- Passes a finger's press to the switch at the crown of a desk vacuum.
- Datum: top of the switch's plunger at rest, on the centre line.
- Switch: plunger 3.5 mm across; closes after 0.5 mm, at 4 N, and may travel 0.8 mm; springs back by itself. Its case, 6 × 6 mm, has its top at −1.3.
- Dome: 12 mm hole; flat inner seat at +1.3 with room 15 mm across below it; outer edge of the hole at +3.16.
- The dome must never hold the switch down, with 0.5 mm allowed for scatter. The button must not fall out, and a flat book on the dome must not work it.
- A jab of 30 N must not crush the plunger.
- White, touched daily. 100,000 a year.

The switch supplies the return force, so the button is one loose ABS cap with no spring or clip of its own. It is 11.7 mm across in the 12 mm hole. A 14.4 mm flange keeps it in, and the flange's top lies 0.5 mm below the dome's seat, so scatter in the mouldings can't preload the switch.

The crown ends at +3.2, only about 0.04 mm above the hole's edge. At nominal sizes a flat book moves it by that much, far less than the 0.5 mm that closes the switch; the mouldings' scatter has to be tested.

Inside, two crossed ribs, 0.7 mm thick at their feet, rest on the plunger in a shallow round pocket. Their feet reach 0.5 mm below the plunger's top. After 0.8 mm they land on the switch's case, which then takes the rest of a 30 N jab. The cap is hollow, with a 1.3 mm wall, to keep sink marks off the top. The ribs are thin for the same reason: with their draft they meet the crown 0.78 mm thick, 56% of its 1.4 mm at the middle and 65% of its 1.2 mm at the side wall, where about 60% is the usual limit. Ribs 1 mm thick at their feet would meet it at 1.08 mm, or 77% even at the middle, and a cross could show on the white top. The ribs' outer ends are still a little over the limit, so the first mouldings must be looked at for faint marks there. The four feet still have 2.4 mm² on the switch's case, or 13 MPa under 30 N, which ABS bears. The part is gated at the flange, which the dome hides.

The model, in build123d:

```python
"""Button. Origin: the middle of the flange's upper face. It rests on the plunger by its cross ribs, whose feet land on the switch's case at the stroke's end."""

import functools
import math
from build123d import *

CUP_H, BAND_H, BODY_H = 16, 5, 16.5
BRISTLE_FREE = 3.5
DOME_R, DOME_H, DOME_SINK = 37.9, 31.5, 2
DOME_FULLNESS = 0.77  # weight of the conic; 0.71 would be an ellipse
BUTTON_HOLE = 12
BUTTON_SINK = 0.3
CUP_Z = BRISTLE_FREE
BAND_Z = CUP_Z + CUP_H
BODY_Z = BAND_Z + BAND_H
RIM_Z = BODY_Z + BODY_H
DOME_Z = RIM_Z - DOME_SINK
CROSS_RIB = 0.7  # at the feet; thin against sink marks: where they meet the crown, 56% of its thickness at the middle, 65% at the side wall
DRAFT = 1
PLAY = 0.15
MOTOR_L = 25
TAIL_H = 2.3
TAIL_GAP = 0.8
DECK_Z = 33  # its upper face
MAIN_T = 1.6
MAIN_Z = DECK_Z + MOTOR_L + TAIL_H + TAIL_GAP
SWITCH_CASE = 3
SWITCH_H = 4.3
PLUNGER_D = 3.5
STROKE = 0.8
FLANGE_SEAT, FLANGE_D, FLANGE_T, CAP_WALL = 29.3, 14.4, 1, 1.3
BUTTON_FLOAT = 0.5  # free room over the flange
FLANGE_LEVEL = FLANGE_SEAT - BUTTON_FLOAT
ON_BASE = (Align.CENTER, Align.CENTER, Align.MIN)
HANGING = (Align.CENTER, Align.CENTER, Align.MAX)


def lean(height, angle=DRAFT):
    return height * math.tan(math.radians(angle))


@functools.cache
def dome_skin(depth=0):
    """The solid dome, or what lies more than a depth under its face."""
    radius, height = DOME_R - depth, DOME_H - depth
    with BuildPart() as skin:
        with BuildSketch(Plane.YZ):
            with BuildLine():
                Bezier((radius, 0), (radius, height), (0, height), weights=[1, DOME_FULLNESS, 1])
                Polyline((0, height), (0, 0), (radius, 0))
            make_face()
        revolve(axis=Axis.Z)
    return skin.part


radius, crown = BUTTON_HOLE / 2 - PLAY, DOME_H - BUTTON_SINK - FLANGE_LEVEL
plunger = MAIN_Z + MAIN_T + SWITCH_H - DOME_Z - FLANGE_LEVEL
foot = plunger - (SWITCH_H - SWITCH_CASE - STROKE)
with BuildPart() as button:
    Cone(radius, radius - lean(crown + 1), crown + 1, align=ON_BASE)
    with Locations((0, 0, -FLANGE_LEVEL - BUTTON_SINK)):
        add(dome_skin(), mode=Mode.INTERSECT)
    fillet(button.faces().filter_by(GeomType.CONE)[0].edges().filter_by_position(Axis.Z, crown - 0.6, crown), 0.3)
    Cone(FLANGE_D / 2, FLANGE_D / 2 - 0.03, FLANGE_T, align=HANGING)
    with Locations((0, 0, -FLANGE_T)):
        Cone(radius - CAP_WALL, radius - CAP_WALL - 0.05, crown + FLANGE_T - CAP_WALL - 0.1, align=ON_BASE, mode=Mode.SUBTRACT)
    with BuildSketch(Plane.XY.offset(foot)):
        for angle in (0, 90):
            Rectangle(2 * radius - CAP_WALL, CROSS_RIB, rotation=angle)
    extrude(amount=crown - CAP_WALL - foot, taper=-DRAFT)
    with Locations((0, 0, foot)):
        Cone(PLUNGER_D / 2 + 0.4, PLUNGER_D / 2 + 0.3, plunger - foot, align=ON_BASE, mode=Mode.SUBTRACT)

result = button.part
```
